Plate that joins the two stages of a planetary gearbox. z = 0 is its front face, toward the output.
- It drives a hardened sun gear of 24 teeth, module 0.7, whose tips are ground to 17.04 mm where they enter the plate. No play allowed.
- It holds three planet pins, seat 4.02 mm, on an 18.9 mm radius, 120 degrees apart, standing out at the rear only. Each takes 309 N at peak, 3.3 mm from the plate's rear face.
- Ring teeth stand at a 24.65 mm radius all round. A cage turns 0.6 mm in front.
- The plate has no bearing; the gear meshes centre it, at 400 rpm.
- Grease put in from behind must reach the front stage.
- Quantity: 2,000 a year.

The pins stand out from one side, so their holes set the thickness. In a 4 mm plate the worst edge pressure is 309 / (4 × 4) × (1 + 6 × 5.3/4) = 173 MPa. Tempered 42CrMo4 bears that without further hardening, so nothing distorts after the holes are reamed.

The blank is turned from bar to 47 mm, which leaves 1.15 mm to the ring's teeth for a plate that floats. A spline broached through the centre matches the sun's own teeth. It is 17 mm at its outer diameter, 0.04 mm under the sun's tips, so the sun presses in without play.

All the holes are made in one clamping. The plate floats until its three planets share the load, so any error in the pins' spacing pushes it off centre, and the sun with it. Between the pins, three 8 mm holes on a 16 mm radius let grease through to the front stage.

The model, in build123d:

```python
"""Middle carrier."""

import math
from build123d import *

EDGE = 0.2  # broken edges
SMALL_LEAD = 0.3
STEEL_PRESS = 0.02  # interference of ground pins in holes reamed to H6
MODULE, PRESSURE_ANGLE = 0.7, 20
RING_TEETH, INPUT_SUN_TEETH, OUTPUT_SUN_TEETH = 72, 36, 24
INPUT_PLANET_TEETH = (RING_TEETH - INPUT_SUN_TEETH) // 2
THINNING = 0.013  # off every finished gear tooth, for backlash
PLANETS, FIRST_PLANET = 3, 30
INPUT_ORBIT = MODULE * (INPUT_SUN_TEETH + INPUT_PLANET_TEETH) / 2
INPUT_PIN_D = 4
CARRIER_D, CARRIER_T = 47, 4
GREASE_HOLE_D, GREASE_HOLE_AT = 8, 16
SPLINE_D = 17
SPLINE_BORE = 15.8
FIRST_POST = FIRST_PLANET + 180 / PLANETS


def polar(radius, angle):
    return radius * math.cos(math.radians(angle)), radius * math.sin(math.radians(angle))


def half_section(*corners):
    """The sketch of a turned piece, from corners given as (diameter, z)."""
    with BuildSketch(Plane.XZ) as section:
        with BuildLine():
            Polyline([(d / 2, z) for d, z in corners], close=True)
        make_face()
    return section.sketch


def flank(teeth, inner_d, outer_d, thinning, points=5):
    """Radius and half angle of an involute tooth, from inner_d to outer_d."""
    pitch_r, alpha = MODULE * teeth / 2, math.radians(PRESSURE_ANGLE)
    base_r = pitch_r * math.cos(alpha)
    at_base = (math.pi * MODULE / 2 - thinning) / (2 * pitch_r) + math.tan(alpha) - alpha
    first, last = (math.sqrt(max((d / 2 / base_r) ** 2 - 1, 0)) for d in (inner_d, outer_d))
    rolls = [math.sqrt(first**2 + (last**2 - first**2) * (k / (points - 1)) ** 1.5) for k in range(points)]
    return [(base_r * math.hypot(1, t), math.degrees(at_base - t + math.atan(t))) for t in rolls]


def toothed(teeth, side, root_d, first=0):
    """The sketch of a wheel whose teeth have that flank, the first centred at that angle."""
    pitch = 360 / teeth
    rising, falling = [(r, -a) for r, a in side], side[::-1]
    tooth = [*rising, (side[-1][0], 0), *falling, (root_d / 2, pitch / 2)]
    points = [polar(r, first + pitch * k + a) for k in range(teeth) for r, a in tooth]
    arcs = [Edge.make_three_point_arc(*three) for three in zip(points[::2], points[1::2], points[2::2] + points[:1])]
    return Face(Wire(arcs))


SPLINE_BROACH = (OUTPUT_SUN_TEETH, SPLINE_BORE - STEEL_PRESS, SPLINE_D, THINNING - STEEL_PRESS / 2)

spline = toothed(OUTPUT_SUN_TEETH, flank(*SPLINE_BROACH), SPLINE_BROACH[1] - EDGE)
with BuildPart() as carrier:
    revolve(half_section((SPLINE_BORE, 0), (CARRIER_D, 0), (CARRIER_D, CARRIER_T), (SPLINE_BORE, CARRIER_T)), Axis.Z)
    chamfer(carrier.edges().filter_by(GeomType.CIRCLE), SMALL_LEAD)
    extrude(spline, CARRIER_T, mode=Mode.SUBTRACT)
    with Locations((0, 0, CARRIER_T)):
        with PolarLocations(INPUT_ORBIT, PLANETS, FIRST_PLANET):
            CounterSinkHole(INPUT_PIN_D / 2, INPUT_PIN_D / 2 + EDGE, CARRIER_T + 1, 90)
        with PolarLocations(GREASE_HOLE_AT, PLANETS, FIRST_POST):
            Hole(GREASE_HOLE_D / 2)

result = carrier.part
```
